Four of these links in each mower's gripper keep the two fingers at the right angle as they open and close, so 12,000 a year are needed. Each joins two parallel 4 mm steel pins, 38.3 mm apart, and must grip both tightly, because the pins turn in the palm and in the finger. It moves in a 4.3 mm gap between the finger's side and the palm's inner face. A driving link in the same gap comes within 8 mm of the line between the pins. The finger's broad paddle crosses the gap too, and begins 5 mm beyond the axis of the finger's pin. With the finger loaded at its tip, the link sees up to 120 N along its length. Rain, soil and hose water reach it.

At 12,000 a year a small flat part with two holes is well suited to pressing and sintering, and stainless powder stands the wet. The shape is the same all through its thickness, so it leaves the press straight up.

It is a plain bar with round ends, 8.6 mm wide and 4 mm thick. That leaves 0.3 mm in the gap in all, and 3.7 mm to the driving link at the closest point. The round end clears the finger's paddle by 5 − 4.3 = 0.7 mm, so the link can't grow much wider. The holes are pressed small, milled true to 3.8 mm and reamed to 3.97 mm. The milling fixes their 38.3 mm spacing, since a reamer only follows its hole, and the reaming gives the 4 mm pins a press fit.

Beside each hole 2.3 mm of metal remains. At 120 N the stress there is 120 / (4.6 × 4) = 6.5 MPa, so the press fit and rough handling set the width, not the grip.

The model, in FreeCAD:

```python
"""Inner link."""

import FreeCAD as App
import Part
from FreeCAD import Vector

INNER_PIVOT = (184, 16)
FINGER_AT, FINGER_SPLAY, FINGER_PINS = (222, 41), 28, ((-29, 25), (-9, 8))
LINK_T = 4
FINGER_PIN_D = 4


def reamed(at, along, d, depth):
    """The cutter for a reamed hole, run 2 past its depth."""
    start = at - along * 0.01
    return Part.makeCylinder(d / 2, depth + 2.01, start, along)


def finger_pins():
    """The left finger's two pins in the hand's frame, as it stands open."""
    splay = App.Rotation(Vector(0, 0, 1), FINGER_SPLAY)
    return [Vector(*FINGER_AT, 0) + splay.multVec(Vector(*pin, 0)) for pin in FINGER_PINS]


def link_reach(pivot, k):
    return finger_pins()[k] - Vector(*pivot, 0)


def inner_link_sketch():
    end = link_reach(INNER_PIVOT, 1)
    r = 8.6 / 2
    along = end * (r / end.Length)
    side = Vector(-along.y, along.x, 0)
    return Part.Face(Part.Wire([
        Part.LineSegment(-side, end - side).toShape(),
        Part.Arc(end - side, end + along, end + side).toShape(),
        Part.LineSegment(end + side, side).toShape(),
        Part.Arc(side, -along, -side).toShape(),
    ]))


def link_holes(pivot, k):
    return [reamed(spot + Vector(0, 0, LINK_T), Vector(0, 0, -1), FINGER_PIN_D - 0.03, LINK_T) for spot in (Vector(0, 0, 0), link_reach(pivot, k))]


link = inner_link_sketch().extrude(Vector(0, 0, LINK_T))
for hole in link_holes(INNER_PIVOT, 1):
    link = link.cut(hole)

result = link
Part.show(result)
```
